- Holds a fan that blows wind at the rider of a racing simulator.
- It stands on a level steel shelf, 5 thick, that can be welded to. A strut beside it leaves a footprint of about 50 x 50.
- Fan: 120 mm square frame, 38 deep, 0.33 kg, four through holes on a 105 square. It is fitted from the side away from the rider, with a wire guard on each face.
- The centre of its outlet is 113 above the shelf. It blows toward the rider and 22° upward.
- The cockpit shakes with up to 0.5 g, and a hand may push on the fan with 100 N.
- 200 a year, indoors, in plain view.

The fan needs a flat face, tilted by 22°, on a narrow foot. One strip of S235 with two bends gives both.

The face is 126 square with rounded corners, 3 mm larger than the fan all round. A hole of 114 leaves the airway free, and four holes of 4.5 take the fan's screws. Below, it narrows to a stem 44 wide. The first bend, of 22°, brings the stem upright; the second turns a foot, 40 deep, back under the fan for welding. So the fan's weight stands nearly over its foot.

A push decides the thickness, as 0.5 g on this fan is only about 2 N. It is worst at the top edge, 171 above the shelf. At the foot, 100 N × 171 mm on 44 x 5 gives 17,100 / 183 mm³ = 93 MPa. In 3 mm sheet it would be 259 MPa, above the yield of 235. The bracket is laser cut, and coated with the frame.

The part in FreeCAD (millimetres):

```python
"""Fan bracket."""

import FreeCAD as App
import Part
from FreeCAD import Vector
from math import radians, tan

FAN = 120
FAN_HOLES = 105
SHELF_Z = 1012
FAN_Z = 1125
FAN_TILT = 22
FAN_BRACKET_T = 5
CLEAR = {3: 3.4, 4: 4.5, 5: 5.5, 6: 6.6, 8: 9, 10: 10.5}


def tand(a):
    return tan(radians(a))


def spot(place, *point):
    """A point of a placed piece, in the frame outside it."""
    return place.multVec(Vector(*point))


def corners(length, width):
    return [(a * length / 2, b * width / 2) for a in (-1, 1) for b in (-1, 1)]


def both(*points):
    """A symmetric outline from its right half."""
    return [*points, *[(-p[0], *p[1:]) for p in reversed(points) if p[0]]]


def prism(points, direction):
    """A closed outline, extruded."""
    return Part.Face(Part.makePolygon(points + points[:1])).extrude(direction)


def rounded(shape, radius, middles):
    """Fillets the edges that have their middles at the given points."""
    edges = [e for e in shape.Edges if any((e.CenterOfMass - m).Length < 1e-3 for m in middles)]
    return shape.makeFillet(radius, edges)


FAN_PLANE = App.Placement(Vector(0, 0, FAN_Z - SHELF_Z), App.Rotation(Vector(1, 0, 0), 90 + FAN_TILT))  # z away from the rider

half, stem, t = FAN / 2 + 3, 22, FAN_BRACKET_T
_, toe, knee = spot(FAN_PLANE, 0, -half - 18, 0)

# fan plate, with its holes
plate = prism([Vector(x, y, 0) for x, y in both((stem, -half - 12), (half, -half), (half, half))], Vector(0, 0, t))
plate = rounded(plate, 8, [Vector(x, y, t / 2) for x, y in corners(2 * half, 2 * half)])
holes = [Part.makeCylinder((FAN - 6) / 2, t + 2, Vector(0, 0, -1))]
holes += [Part.makeCylinder(CLEAR[4] / 2, t + 2, Vector(x, y, -1)) for x, y in corners(FAN_HOLES, FAN_HOLES)]
plate = plate.cut(holes).transformed(FAN_PLANE.toMatrix())

# stem and foot, bent with inside radius t
outer = [Vector(0, toe, knee), Vector(0, toe, 0)]
inner = [Vector(0, toe - t, t), Vector(0, toe - t, knee - t * tand(FAN_TILT / 2))]
section = [spot(FAN_PLANE, 0, -half - 12, 0), *outer, Vector(0, toe - 40, 0),
           Vector(0, toe - 40, t), *inner, spot(FAN_PLANE, 0, -half - 12, t)]
leg = prism([p - Vector(stem, 0, 0) for p in section], Vector(2 * stem, 0, 0))
leg = rounded(leg, 5, [Vector(x, toe - 40, t / 2) for x in (-stem, stem)])
leg = rounded(leg, 2 * t, outer)
leg = rounded(leg, t, inner)

bracket = plate.fuse(leg).removeSplitter()

result = bracket
Part.show(result)
```
